Close the underside of a drone's motor housing. Origin: rotor axis at the housing's lower face; depths are downward.

- Housing: 91 mm across, M3 threads at (26.5, ±26.5) and (−23.5, ±29.5). Ring gasket 90/83.6 mm, 1.5 mm thick, to be squeezed to 1 mm.
- Speed controller: bonded in. Its hot block, x −16 to 28 and 18 mm wide, reaches 4.5 mm deep and must shed its heat.
- Lamp lens: a curved slot shape 18.5 mm wide on a 35.5 mm radius, spanning 54 degrees about −x. Its rim lies 4.5 mm deep on a similar gasket. Two 2.2 mm tapping screws from above at (−34.5, ±12); leads at (−31, 0).
- Nozzle rod mount: 35 mm flange below, with the rod's open 12 mm bore on the axis, two M3 screws at (0, ±13.8). A knock puts 28 N m on it.

Spray and rinsing from below. 12,000 a year.

The controller's heat has to leave through this part and the rod hangs from it, so it is aluminium. At 12,000 a year die-cast A380 pays for its tool.

The floor is 4 mm thick and lies 4.5 mm deep, where it touches the hot block. Apart from a small pad underneath for the gate, the cover is only 8.5 mm high. Its screw bosses meet the housing while the rim stays 1 mm short, so metal contact sets the gasket's squeeze. Collars 1 mm high round the lens screws do the same for the lens. The four cover screws pass inside the ring gasket, and bare metal faces don't keep rinse water out of the housing, so each has a bonded sealing washer, 1 mm thick, under its head. They are M3 × 16, which puts 6.5 mm of thread into the housing. The rod mount's threads are open to the inside too, so their screws are set in threadlocker.

A notch, open outward, takes the lens, with a raised shelf over it, 2.5 mm thick.

For the rod, two bosses give the M3 threads 8.5 mm of depth. Tilting about the flange's edge, 28 N m pulls the far screw with about 28 / 0.031 = 0.9 kN, which an M3 holds. The same knock sets the floor's thickness. If the flange gripped it all round, a floor of 2.5 mm would see about 0.77 × 28 000 / (17.5 × 2.5²) = 200 MPa, and A380 yields at about 160; at 4 mm it sees about 77 MPa. Even with the whole 0.9 kN on one boss, taken at the middle of the floor, it sees about 3 × 900 / (2π × 4²) × (1.33 × ln(42 / 3.5) + 1) = 116 MPa, so it holds. Only these threads are machined; the other holes are cast.

The model, in FreeCAD:

```python
"""Pod cover. z points up, and z = 0 lies 9 mm above the housing's lower face."""

import math
import FreeCAD as App
import Part
from FreeCAD import Vector

Z = Vector(0, 0, 1)
BOTH = (1, -1)
CLEAR = {3: 3.4, 4: 4.5, 5: 5.5}
POD_D = 91
POD_LOW = -9
COVER_SCREWS, COVER_LOW, COVER_WALL = [(x, side * y) for x, y in ((26.5, 26.5), (-23.5, 29.5)) for side in BOTH], -17.5, 2.5
COVER_FLOOR = 4  # a knock on the rod bends it; the shelf over the lens needs only COVER_WALL
GATE_PAD_D = 6
POD_GASKET_GAP = 1
LENS_ARC_R = 35.5
LENS_ARC = 54
LENS_W = 18.5
LENS_X = -34.5
LENS_SEAT = -12.5
LENS_PLAY = 0.75  # at the underside; the notch narrows upward
LENS_SCREW_Y = 12
LENS_COLLAR_D = 5
LAMP_WAY_D = 5
NOTCH_DRAFT = 5
LAMP_PADS = [(3.5, 1.3), (3.5, -1.3)]
MOUNT_SCREW_Y = 13.8


def peg(point, way, d, length, draft=0):
    """A cylinder from a point, which narrows by its draft."""
    if not draft:
        return Part.makeCylinder(d / 2, length, Vector(*point), way)
    far = d / 2 - length * math.tan(math.radians(draft))
    return Part.makeCone(d / 2, far, length, Vector(*point), way)


def turned(profile):
    """A profile of (radius, height) revolved about the z axis."""
    points = [Vector(r, 0, z) for r, z in profile]
    half = Part.Face(Part.makePolygon(points + points[:1]))
    return half.revolve(Vector(0, 0, 0), Z, 360)


def radial(angle):
    return Vector(math.cos(math.radians(angle)), math.sin(math.radians(angle)), 0)


MOUNT_TAPS = [peg((0, side * MOUNT_SCREW_Y, COVER_LOW), Z, 3, POD_LOW - COVER_LOW) for side in BOTH]


def lens_notch(more, low, high):
    """The lens's outline, opened outward."""
    out, aside = radial(180 - LENS_ARC / 2), radial(90 - LENS_ARC / 2)
    outlines = []
    for z in (low, high):
        half = LENS_W / 2 + more - (z - low) * math.tan(math.radians(NOTCH_DRAFT))
        centre = out * LENS_ARC_R + Vector(0, 0, z)
        points = [
            centre - out * half,
            centre + (aside - out) * (half / math.sqrt(2)),
            centre + aside * half,
            centre + aside * half + out * POD_D,
        ]
        start, mid, end, far = points
        start_m, mid_m, end_m, far_m = [Vector(p.x, -p.y, p.z) for p in points]
        outlines.append(Part.Wire([
            Part.Arc(start_m, Vector(half - LENS_ARC_R, 0, z), start).toShape(),
            Part.Arc(start, mid, end).toShape(),
            Part.LineSegment(end, far).toShape(),
            Part.LineSegment(far, far_m).toShape(),
            Part.LineSegment(far_m, end_m).toShape(),
            Part.Arc(end_m, mid_m, start_m).toShape(),
        ]))
    return Part.makeLoft(outlines, True, True)


def make_pod_cover():
    """Its bosses and the collars round the lens screws are the stops that set the squeeze of both gaskets."""
    r, floor, rim = POD_D / 2 - 0.6, COVER_LOW + COVER_FLOOR, POD_LOW - POD_GASKET_GAP

    # over the lens
    shelf = lens_notch(LENS_PLAY + COVER_WALL, floor, rim)
    shelf = shelf.common(peg((0, 0, COVER_LOW), Z, 2 * r - 4, -COVER_LOW))

    cover = turned([(0, COVER_LOW), (r - 2.2, COVER_LOW), (r - 0.3, POD_LOW - 3), (r, rim), (r - 3, rim), (r - 4, floor), (0, floor)])
    cover = cover.fuse(shelf).removeSplitter()
    cover = cover.cut(lens_notch(LENS_PLAY, COVER_LOW, LENS_SEAT))

    pegs, bores = [], []
    for x, y in COVER_SCREWS:
        pegs.append(peg((x, y, floor), Z, 8, POD_LOW - floor, 3))
        pegs.append(peg((1.04 * x, 1.04 * y, floor), Z, 7.6, rim - floor, 3))  # ties the boss to the rim
        bores.append(peg((x, y, POD_LOW), -Z, CLEAR[3] + 0.45, POD_LOW - COVER_LOW, 1.5))  # a bonded washer under the screw's head seals it
    for side in BOTH:
        pegs.append(peg((0, side * MOUNT_SCREW_Y, floor), Z, 7, POD_LOW - floor, 3))
        pegs.append(peg((LENS_X, side * LENS_SCREW_Y, LENS_SEAT), -Z, LENS_COLLAR_D, POD_GASKET_GAP, 3))
        bores.append(peg((LENS_X, side * LENS_SCREW_Y, rim), -Z, 2.8, COVER_WALL + POD_GASKET_GAP, 2))
    bores.append(peg((LENS_X + LAMP_PADS[0][0], 0, rim), -Z, LAMP_WAY_D + 1, COVER_WALL, 3))
    pegs.append(peg((0, 0, COVER_LOW), -Z, GATE_PAD_D, POD_GASKET_GAP, 3))  # the gate's pad lies in the drop rod's bore

    cover = cover.multiFuse(pegs).removeSplitter()
    return cover.cut(bores + MOUNT_TAPS).removeSplitter()


result = make_pod_cover()
Part.show(result)
```
